Design the inner half of a toy robot's motorised right foot, split on an upright fore-and-aft plane. Heights are from the floor, depths from the split, and lengths from the wheel axle, which is 2 mm thick, 14 high and ends 16 deep. Its 28 mm wheel turns between depths 2 and 9. A 14 mm roller, 10 wide and centred on the split, turns on a 2 x 20 mm pin 64 ahead, 7 high. Two fixed 3 mm ankle pins lie 41 and 16 ahead, 34 high, and end 15.6 deep; the leg on the first reaches 11 deep, the link on the second 6. Both swing 12° each way, and the foot stops the leg at either end. A motor, 33.75 ahead and 14 high, ends 26 deep and must not back out. Three 2.6 mm screws pass through this half, at 66 ahead and 23.4 high, 25 ahead and 33.5 high, and 6 behind and 32 high, into the outer half's 5.2 mm bosses, which reach 0.8 past the split. A toe trim sits on the roof, 27.5 high; its upright 3.6 mm peg, on the split 59 ahead, reaches down to 25 high. The other foot allows 40 of depth. The robot weighs 8.7 N and may rock backward. 60,000 a year.

Almost everything in the foot is held by closing its two halves, so this half is a shell with seats on its inside. It is moulded in black ABS, drawn square to the split, with 1.6 mm walls and a 1.44 mm sole.

The axle runs in a boss that starts 9.3 mm deep, in a hole that tapers to 2.13 mm at the axle's end. That leaves 0.3 mm beside the wheel and 6.7 mm of axle in the boss. The ankle and roller pins sit in blind holes that taper to the pin's own size, so closing the foot traps them. An upright rib stands 0.2 mm behind the motor and keeps it in place.

Wheel, roller, leg and link all pass through notches open at the split, which need no slides. The screw heads sink into wells on the inner flank, where they are least seen.

Under the heel, 13 to 19 mm behind the axle, a skid hangs 0.7 mm above the floor and catches the robot when it rocks back.

The part in FreeCAD (millimetres):

```python
"""Right foot inner. x is the depth from the split and z the height from the floor; y runs backward, from 25 mm ahead of the wheel axle."""

import FreeCAD as App
import Part
from FreeCAD import Vector
from math import acos, copysign, radians, tan

WALL = 1.6
DRAFT = 1.0
BOSS_DRAFT = 0.6
PLAY = 0.3  # between mouldings that move on each other
SHUT_OFF = 3.5  # draft of a notch at a seam, where the two halves of the mould meet
PAST = 1.5  # bodies run this far over the seam before they are trimmed
SIDE = App.Placement(Vector(0, 0, 0), App.Rotation(Vector(0, 1, 0), Vector(0, 0, 1), Vector(1, 0, 0), "ZXY"))
CLEAR_D = 2.9
BOSS_D = 5.2
WELL_D = 5.5
SPIGOT = 0.8  # a boss enters the facing well by this much
SEAT = SPIGOT + WALL  # from the seam to the screw's head
LEG_X = 37
FOOT_X = 41
HIP_Y, LINK_Y = -16, 9
ANKLE_Z = 34
FOOT_PLAN = [(-PAST, -51), (13, -50, 30), (22, -48.5, 6), (28.5, -43, 9), (30.5, -6, 150), (25.5, 24, 40), (15, 43, 9), (-PAST, 45)]
SOLE_Z, FOOT_TOP_Z, TOE_Z, POD_Z, INSTEP_Z, HEEL_Z = 1.3, 24.5, 27.5, 31.5, 39, 43
TOE_PLAN = [(-PAST, -49.8), (11, -48.8, 7), (16.5, -22), (-PAST, -20)]
INSTEP_PLAN = [(-PAST, -29.5), (10.5, -29, 1), (17, -27, 2), (19.5, 6, 90), (15, 38.5, 5), (-PAST, 40.5)]
POD_PLAN = [(-PAST, -28.9), (26.5, -28, 4), (27, -8, 60), (21, 19, 6), (-PAST, 21)]  # its nose begins at the instep
HEEL_PLAN = [(-PAST, 23), (12, 24, 3), (11, 35.5, 3), (-PAST, 36.5)]
ARCH_Y, ARCH_HALF, ARCH_Z = (-28, -21.9), 10.5, 48
POD_SPINE = [(-PAST, -22.5), (24.2, -22, 1), (23.4, -6, 60), (19, 14, 1), (-PAST, 15)]
ARCH_BAND_HALF = 3.6
TONGUE_HALF = 7
MODULE, PINION_TEETH, WHEEL_TEETH = 0.5, 9, 36
CENTRES = MODULE * (PINION_TEETH + WHEEL_TEETH) / 2
OUTPUT_X = 3 * CENTRES
AXLE_D = 2
RUN_D = 2.1
MOTOR_L = 25
MOTOR_TAIL = 2
MOTOR_END = MOTOR_L + MOTOR_TAIL + 0.2  # from the motor's face to the rib that keeps it in place
WHEEL = (25, 14)
WHEEL_X = (-9, -2)
FOOT_CASE_X = 1
ROLLER = (-39, 7)
ROLLER_W = 10
ROLLER_PIN_L = 20
ANKLE_PIN_D, ANKLE_PIN_L, ANKLE_PIN_X = 3, 28, -1.6
SKID_Y, SKID_Z, SKID_HALF = (38, 44), 0.7, 8  # under the heel: it catches the robot when it rocks back
FOOT_SCREWS = [(-41, 23.4), (0, 33.5), (31, 32)]  # the heel's tube stands free of the walls
LEG_OFFSET = LEG_X - FOOT_X
TOE_PEG, TOE_PEG_D = (0, -34), 3.6
LINK_HALF = 2


def plane(x, z, origin=Vector(0, 0, 0)):
    """The placement of a plane with the given x direction and normal."""
    return App.Placement(origin, App.Rotation(x, z.cross(x), z, "ZXY"))


def rect(u0, u1, v0, v1, r=0):
    return [(u0, v0, r), (u1, v0, r), (u1, v1, r), (u0, v1, r)]


def inset(corners, by):
    """An outline of corners (u, v, radius) with every edge moved inward."""
    pts = [Vector(c[0], c[1], 0) for c in corners]
    hand = copysign(1, sum(a.cross(b).z for a, b in zip(pts, pts[1:] + pts[:1])))
    moved = []
    for i, p in enumerate(pts):
        a, b = (p - pts[i - 1]).normalize(), (pts[(i + 1) % len(pts)] - p).normalize()
        q = p + Vector(-a.y - b.y, a.x + b.x, 0) * (hand * by / (1 + a.dot(b)))
        r = corners[i][2] if len(corners[i]) > 2 else 0
        moved.append((q.x, q.y, r and max(r - by * copysign(1, a.cross(b).z * hand), 0.4 * r)))
    return moved


def outline(corners, on=SIDE, at=0):
    """A closed wire through corners (u, v, radius) on a plane."""
    n, pts = len(corners), [Vector(c[0], c[1], at) for c in corners]
    ways = [(pts[(i + 1) % n] - pts[i]).normalize() for i in range(n)]
    half = [acos(max(-1, min(1, ways[i - 1].dot(ways[i])))) / 2 for i in range(n)]
    want = [(c[2] if len(c) > 2 else 0) * tan(h) for c, h in zip(corners, half)]
    room = [min(1, 0.94 * (pts[(i + 1) % n] - pts[i]).Length / max(want[i] + want[(i + 1) % n], 1e-9)) for i in range(n)]
    reach = [want[i] * min(room[i - 1], room[i]) for i in range(n)]
    edges, to = [], on.multVec
    for i, p in enumerate(pts):
        if reach[i]:
            crown = p + (ways[i] - ways[i - 1]).normalize() * (reach[i] * tan(half[i] / 2))
            edges.append(Part.Arc(to(p - ways[i - 1] * reach[i]), to(crown), to(p + ways[i] * reach[i])).toShape())
        edges.append(Part.LineSegment(to(p + ways[i] * reach[i]), to(pts[(i + 1) % n] - ways[i] * reach[(i + 1) % n])).toShape())
    return Part.Wire(edges)


def bezier(poles):
    curve = Part.BezierCurve()
    curve.setPoles(poles)
    return curve.toShape()


def hump(u, v0, v1, high, full=0.6, lean=0):
    """Half a section across a limb at u: v0 to v1 wide on the seam, high above it, leaning in for draft."""
    mid, half, tall = (v0 + v1) / 2, (v1 - v0) / 2, high + PAST
    place = lambda v, w: Vector(w, u + w * tan(radians(lean)), v)
    arcs = [[place(mid + s * half, -PAST), place(mid + s * (half - 0.04 * tall), full * tall - PAST), place(mid + s * full * half * 0.95, high), place(mid, high)] for s in (-1, 1)]
    return Part.Wire([bezier(arcs[0]), bezier(arcs[1][::-1]), Part.LineSegment(arcs[1][0], arcs[0][0]).toShape()])


def lofted(*runs):
    """One solid from runs of sections: each run is smooth, and a crease lies where two runs share a section."""
    lofts = [Part.makeLoft(run, True, len(run) == 2, False, 8) for run in runs]
    if len(lofts) == 1:
        return lofts[0]
    faces = []
    for k, loft in enumerate(lofts):
        *sides, first, last = loft.Faces
        faces += sides + [first] * (k == 0) + [last] * (k == len(lofts) - 1)
    skin = Part.makeCompound(faces)
    skin.sewShape()
    return Part.Solid(skin.Shells[0])


def slab(corners, lo, hi, on=SIDE, draft=DRAFT, ease=0):
    """An outline drawn from lo to hi, narrowing by the draft, with its far edge rounded by ease."""
    way, slope = copysign(1, hi - lo), tan(radians(draft))
    level = lambda short, extra: outline(inset(corners, (abs(hi - lo) - short) * slope + extra), on, hi - way * short)
    if not ease:
        return lofted([outline(corners, on, lo), level(0, 0)])
    knee = level(ease, 0)
    return lofted([outline(corners, on, lo), knee], [knee, level(0.3 * ease, 0.32 * ease), level(0, ease)])


def rod(at, lo, hi, d):
    """A round along x of diameter d at lo that widens toward hi by the draft."""
    way, length = copysign(1, hi - lo), abs(hi - lo)
    cone = Part.makeCone(d / 2, d / 2 + length * tan(radians(BOSS_DRAFT)), length)
    cone.Placement = plane(Vector(0, 3, 2 * way), Vector(way, 0, 0), Vector(lo, at[0], at[1]))
    return cone


def bore(at, mouth, end, d):
    """A cored hole of diameter d at its end, which opens toward its mouth by the draft."""
    return rod(at, end, mouth, d)


def beyond(on, at=0):
    """All that lies on the far side of a plane."""
    box = Part.makeBox(800, 800, 400)
    box.Placement = App.Placement(on.multVec(Vector(-400, -400, at - 400)), on.Rotation)
    return box


def tilted(u=0, v=0):
    """A plane that rises by the angles u and v along x and y."""
    x = Vector(1, 0, tan(radians(u)))
    z = x.cross(Vector(0, 1, tan(radians(v))))
    return plane(x.normalize(), z.normalize())


def joined(*bodies):
    whole = bodies[0]
    for body in bodies[1:]:
        whole = whole.fuse(body)
    return whole.Solids[0]


def screw_tube(at, top):
    return rod(at, 0, top, WELL_D + 2.6)


def screw_well(at, top):
    return rod(at, SEAT, top, WELL_D)


def screw_way(at):
    """The clearance hole under a well, with the recess that locates the facing boss."""
    foot, way = Vector(-1, at[0], at[1]), Vector(1, 0, 0)
    recess = Part.makeCone(BOSS_D / 2 + 0.15, BOSS_D / 2 + 0.1, SPIGOT + 1, foot, way)
    return recess.fuse(Part.makeCylinder(CLEAR_D / 2, SEAT + 2, foot, way))


def over_seam(corners, t):
    """A half plan moved inward, but for its edge beyond the seam."""
    return [(-PAST - t - 2 if old[0] == -PAST else new[0], *new[1:]) for old, new in zip(corners, inset(corners, t))]


def tier(plan, lo, hi, t, ease, fall=0, draft=3):
    return slab(over_seam(plan, t), lo, hi - t, tilted(-DRAFT, fall), draft, max(ease - t / 2, 0.8))


def foot_body(t=0):
    base = tier(FOOT_PLAN, -2, FOOT_TOP_Z, t, 3, draft=1.5)
    tiers = [tier(TOE_PLAN, 18, TOE_Z, t, 1.5), tier(POD_PLAN, 17, POD_Z - 1.5, t, 3.5, fall=-4), tier(INSTEP_PLAN, 16, INSTEP_Z, t, 1.5, draft=2)]
    tiers.append(tier(HEEL_PLAN, 30, HEEL_Z, t, 1.5))
    return joined(base, *tiers).cut(beyond(tilted(BOSS_DRAFT), SOLE_Z + t * 0.9)).Solids[0]


def foot_arch(t=0):
    y0, y1 = ARCH_Y
    low = 2 * INSTEP_Z - ARCH_Z - 2
    return lofted([hump(y0 + t, low + 2 + t, ARCH_Z - 2 - t, ARCH_HALF - 1.5 - t, lean=4), hump(y1 - 1.3 * t, low + t, ARCH_Z - t, ARCH_HALF - t, lean=-2)])


def foot_trim():
    """The spine on the pod, and the band over the arch."""
    band = foot_arch(-0.7).common(slab(rect(ARCH_Y[0] - 2, ARCH_Y[1] - 1.6, INSTEP_Z - 1, ARCH_Z + 2), -1, ARCH_BAND_HALF))
    return [tier(POD_SPINE, 26, POD_Z, 0, 1, fall=-4), band]


def foot_notches():
    """Openings at the seam for the leg and its link, the roller and the wheel, and the hole for the toe trim's peg."""
    return [slab(rect(-22.9, -3, INSTEP_Z - 3.1, INSTEP_Z + 1.2), -2, TONGUE_HALF + PLAY - LEG_OFFSET, SIDE, SHUT_OFF),
            slab(rect(ROLLER[0] - 7.3, ROLLER[0] + 7.3, -1, 5), -2, ROLLER_W / 2 + 0.6, SIDE, SHUT_OFF),
            slab(rect(LINK_Y - 5.4, LINK_Y + 5.4, INSTEP_Z - 2.9, 46), -2, LINK_HALF + PLAY - LEG_OFFSET, SIDE, SHUT_OFF),
            slab(rect(WHEEL[0] - 10.5, WHEEL[0] + 10.5, -1, 5), -2, 0.8 - WHEEL_X[0], SIDE, SHUT_OFF),
            Part.makeCylinder((TOE_PEG_D + 0.1) / 2, 4, Vector(TOE_PEG[0], TOE_PEG[1], TOE_Z - 3))]


def foot_half():
    ankles = [(HIP_Y, TONGUE_HALF + PLAY - LEG_OFFSET), (LINK_Y, LINK_HALF + PLAY - LEG_OFFSET)]
    motor_y = WHEEL[0] - OUTPUT_X
    inner = [slab([(y - 3, ANKLE_Z - 3, 2.9), (y + 3, ANKLE_Z - 3, 2.9), (y + 3, INSTEP_Z), (y - 3, INSTEP_Z)], x, 24, SIDE, -BOSS_DRAFT) for y, x in ankles]
    inner.append(rod(ROLLER, ROLLER_W / 2 + PLAY, 32, 4))
    deep = ANKLE_PIN_L / 2 + 0.2 - ANKLE_PIN_X
    holes = [bore((y, ANKLE_Z), -1, deep, ANKLE_PIN_D) for y, _ in ankles] + [bore(ROLLER, 1, ROLLER_PIN_L / 2 + 0.2, AXLE_D)]
    inner += [screw_tube(at, 34) for at in FOOT_SCREWS] + [rod(WHEEL, PLAY - WHEEL_X[0], 32, 4.2)]
    inner.append(slab(rect(motor_y - 0.6, motor_y + 0.6, 1, 21), MOTOR_END - FOOT_CASE_X, 34, SIDE, -BOSS_DRAFT))  # backs the motor
    holes += [screw_well(at, 34) for at in FOOT_SCREWS] + [screw_way(at) for at in FOOT_SCREWS] + [bore(WHEEL, 5, 20, RUN_D - 0.05)]

    foot = foot_body()
    foot = foot.fuse([foot_arch(), slab(rect(*SKID_Y, SKID_Z, SOLE_Z + 1, 0.5), -1, SKID_HALF, SIDE, BOSS_DRAFT)])
    for trim in foot_trim():
        foot = foot.fuse(trim)
    foot = foot.cut(beyond(SIDE))
    foot = foot.cut(foot_body(WALL))
    foot = foot.cut(foot_arch(WALL))
    core = foot_body(WALL / 2)
    foot = foot.fuse([part.common(core) for part in inner])
    foot = foot.cut(foot_notches())
    foot = foot.cut(holes)
    return foot.removeSplitter()


result = foot_half()
Part.show(result)
```
